One cross member carries the seat of a walking chair and both of its gearmotors. Datum: the seat's swivel axis, x forward, y left.

- It rests on spacers over two beams at y = ±240: M6 at x = -27 and 3, 15 mm either side of each beam's middle, and at x = -17 on the middle.
- The seat's pedestal bolts on top with four M6 at (±20, ±20).
- A 4.2 kg gearmotor hangs below at each side: M6 at x = -21.3 and 22.7, y = ±73 and ±141, and at (0.7, ±73).
- A cable anchor takes M4 at (0, -93) and (0, -119).

The rider may put 1,000 N on the seat's edge, 350 mm ahead of the axis. The motor couplings accept 2 mm of offset. Ten a year.

Twist governs this piece. The load ahead of the axis makes 350 N m, so each half carries 175 N m of torsion out to its beam.

A flat plate 70 × 15 mm turns about 0.02 rad, which lowers the seat's edge by some 7 mm. Stiffness goes with thickness cubed, so 10 mm would let it drop over 20. Straight bending under 1,000 N sags the middle by 1.7 mm, within what the couplings accept.

The weakest line crosses the three motor holes at y = 73, where 50 mm of width is left. Bending gives 44 MPa there and torsion 55, together about 105. 7075-T6 yields near 480.

Laser cutting gives the 530 × 70 mm outline, long enough to cover both beams. The M6 holes are finished to 6.6 mm in a jig and the two anchor holes are tapped. A flat plate leaves both faces free, for the pedestal above and the gearboxes below.

CAD program (build123d, mm):

```python
"""Bearer. The seat's swivel axis stands at x = -37, y = 0 here; z = 0 is the underside."""

from collections import namedtuple
from functools import cache
from build123d import *

TUBE_W = 50
RAIL_Y = 240
CROSS_L = 2 * RAIL_Y + TUBE_W
BEARER_X = -37
BEARER_W = 70
BEARER_T = 15
BEARER_STUD_X = (-64, -34)
BEARER_STUD_Y = 15
BEARER_SCREW_X = -54
CHAIN_PITCH = 9.525
REAR_SPAN, FRONT_SPAN = 29.5, 32.5  # chain pitches between the shafts
CRANK_X = (REAR_SPAN + FRONT_SPAN) / 2 * CHAIN_PITCH
DRIVE_X = REAR_SPAN * CHAIN_PITCH - CRANK_X
MOTOR_Y = 107
GEARBOX_BOLT_X = (-44, 0)
GEARBOX_BOLT_Y = 34
GEARBOX_SCREW_X = -22
ANCHOR_AT = (BEARER_X, -106)
ANCHOR_SCREW = 13
PEDESTAL_BOLT = 20
PITCH = {3: 0.5, 4: 0.7, 5: 0.8, 6: 1, 8: 1.25, 10: 1.5, 12: 1.5, 16: 1}
Z = Vector(0, 0, 1)
BOTH = (-1, 1)
Bore = namedtuple("Bore", "at along d depth kind sink blind", defaults=("drill", 0, False))


def toward(point, direction):
    """A place whose z axis runs along direction."""
    return Plane(origin=point, z_dir=direction).location


def outline(points, radius=0):
    """A face through these corners, which are rounded."""
    with BuildSketch() as sketch:
        points = [Vector(p) for p in points]
        turn = sum(a.cross(b).Z for a, b in zip(points, points[1:] + points[:1]))
        Polygon(*(points if turn > 0 else points[::-1]), align=None)
        if radius:
            fillet(sketch.vertices(), radius)
    return sketch.sketch


def drills(holes):
    """What a list of holes takes away. A blind thread's core hole runs three pitches further."""
    cuts = []
    for hole in holes:
        r, depth = hole.d / 2, hole.depth
        lead = 0 if hole.kind == "blind tap" else 1
        profile = [(0, -lead), (r, -lead), (r, depth)]
        if hole.sink:
            profile[:2] = [(0, -1), (hole.sink / 2, -1), (hole.sink / 2, 0), (r, hole.sink / 2 - r)]
        if hole.kind == "blind tap":
            core, end = r - PITCH[hole.d] / 2, depth + 3 * PITCH[hole.d]
            profile += [(core, depth), (core, end), (0, end + 0.6 * core)]
        else:
            profile += [(0, depth + 0.6 * r * hole.blind)]
        cuts.append(toward(hole.at, hole.along) * turned(tuple(profile)))
    return cuts


@cache
def turned(profile):
    """A profile of (radius, z), revolved about z."""
    with BuildPart() as part:
        with BuildSketch(Plane.XZ):
            add(outline(profile))
        revolve(axis=Axis.Z)
    return part.part


def down(points, top, d, kind="drill", depth=None):
    """Holes from a piece's top face."""
    return [Bore((p[0], p[1], top), -Z, d, depth or top, kind) for p in map(tuple, points)]


def pattern(x, y, dx, dy):
    return [(x + i * dx, y + j * dy) for i in BOTH for j in BOTH]


BEARER_STUDS = [(x, s * BEARER_STUD_Y) for x in BEARER_STUD_X for s in BOTH]
BEARER_POSTS = BEARER_STUDS + [(BEARER_SCREW_X, 0)]
GEARBOX_BOLTS = [(x, s * GEARBOX_BOLT_Y) for x in GEARBOX_BOLT_X for s in BOTH]
MOTOR_STUDS = {s: [(DRIVE_X + x, s * MOTOR_Y + y) for x, y in GEARBOX_BOLTS] for s in BOTH}
MOTOR_SCREW = {s: (DRIVE_X + GEARBOX_SCREW_X, s * (MOTOR_Y - GEARBOX_BOLT_Y)) for s in BOTH}
PEDESTAL_BOLTS = pattern(0, 0, PEDESTAL_BOLT, PEDESTAL_BOLT)
ANCHOR_SCREWS = [(ANCHOR_AT[0], ANCHOR_AT[1] + s * ANCHOR_SCREW) for s in BOTH]
BEARER_HOLES = (down([(x, s * RAIL_Y + y) for s in BOTH for x, y in BEARER_POSTS] + [p for s in BOTH for p in (*MOTOR_STUDS[s], MOTOR_SCREW[s])], BEARER_T, 6.6)
                + down([(BEARER_X + x, y) for x, y in PEDESTAL_BOLTS], BEARER_T, 6.6) + down(ANCHOR_SCREWS, BEARER_T, 4, "tap"))


def box_face(x0, x1, y0, y1, radius=0):
    return outline([(x0, y0), (x1, y0), (x1, y1), (x0, y1)], radius)


def bearer_face():
    return box_face(BEARER_X - BEARER_W / 2, BEARER_X + BEARER_W / 2, -CROSS_L / 2, CROSS_L / 2, 2)


face = bearer_face()
t = BEARER_T
holes = BEARER_HOLES

with BuildPart() as part:
    extrude(face, t, dir=Z)
    if holes:
        add(drills(holes), mode=Mode.SUBTRACT)

result = part.part
```
